- Sits between a vertical axis's bed and its braked motor, so that the pulley lines up with the belt.
- Centre of both patterns: the motor shaft.
- Motor: NEMA 23, flange 56.4 square, pilot 38.1 across and 1.6 high, M5 screws on a 47.14 square.
- Bed: flat back, 118 wide, with M5 threads on the same square. Its back must stand 5.0 from the motor's face.
- The pulley, 23 across, passes through.
- Loads: belt pull up to 380 N sideways, and a motor of 1.4 kg that hangs out level.
- Make 400 a year.

The gap fixes the thickness at 5, and the part only has to stay that thick under four tight screws. Plain S235 plate does so. Laser cutting gives the outline and all five holes in one go; tumbling takes off burrs that would tilt the motor, and zinc keeps rust away.

The outline is 60 square with 5 mm corners, so the whole motor flange is backed. Outside each 5.5 screw hole 3.7 mm of metal remains. The middle hole is 38.5: the motor's pilot drops in with 0.2 all round, and the pulley goes through with the motor. The belt's 380 N is held by friction under the screws, not by the holes' edges.

The part in CadQuery (millimetres):

```python
"""Motor spacer."""

import cadquery as cq

DECK_T = 5
NEMA23_HOLES = 47.14
NEMA23_PILOT = 38.1
CLEAR = {3: 3.4, 4: 4.5, 5: 5.5, 6: 6.6, 8: 9}


spacer = (
    cq.Workplane("XY")
    .rect(60, 60)
    .extrude(DECK_T)
    .edges("|Z")
    .fillet(5)
    .faces(">Z")
    .workplane(origin=(0, 0, DECK_T))
    .hole(NEMA23_PILOT + 2 * 0.2)
    .faces(">Z")
    .workplane(origin=(0, 0, DECK_T))
    .rarray(NEMA23_HOLES, NEMA23_HOLES, 2, 2)
    .hole(CLEAR[5])
)

result = spacer
```
